Design the light-spreading window for one quarter of a robot's signal ring. It fills an arc opening in a 3 mm cover, between radii 84.5 and 97.5 mm, ending at 7 mm wide bars on the two diagonals; the opening's corners have a 4.5 mm radius. These are sizes seen from the robot's side: the cover's face leans 4° there, and the opening is cut through it horizontally. Behind the cover lies a seat with a ledge reaching from radius 95 mm outward and from 87 mm inward. Blue LEDs shine from 9 mm behind that seat and should not show as separate dots. The face should lie level with the cover, because people brush against it and wipe it clean. Use is indoors. Each robot has eight, which makes 200 a year.

The LEDs sit only 9 mm behind each window, so clear plastic would show every one. Opal acrylic scatters their light and wipes clean.

The window is flat, so I laser cut it from 3 mm sheet; 200 small arcs a year nest well in a sheet and need no mould. The thickness matches the cover and brings the face level with it.

The arc runs from radius 85 to 97 mm and stops 4 mm from each diagonal. Without the lean, that leaves a 0.5 mm gap all round. The opening's walls run 4° askew to the window's edges, which takes up to 3 mm × tan 4° = 0.2 mm of the 1 mm play across the arc. Centred in its opening, the piece keeps about 0.4 mm on each side, enough for cutting tolerance and for placing the piece by hand. The 4 mm corner radii keep the same gap at the ends. About 2 mm of each long edge rests on the ledge, where it is bonded, so the window has no holes and no visible fixing.

The part in CadQuery (millimetres):

```python
"""Ring lens."""

import cadquery as cq

WALL = 3
RING_IN, RING_OUT, RING_BRIDGE = 85, 97, 8
SIDES = (1, -1)  # the two diagonals

# The four arcs of a light ring
arcs = cq.Workplane("XY").circle(RING_OUT).circle(RING_IN).extrude(WALL)
for s in SIDES:
    bridge = (
        cq.Workplane("XY")
        .transformed(rotate=(0, 0, 45 * s))
        .rect(3 * RING_OUT, RING_BRIDGE)
        .extrude(WALL)
    )
    arcs = arcs.cut(bridge)

lens = cq.Workplane(obj=arcs.solids(">Y").val())
result = lens.edges("|Z").fillet(4)
```
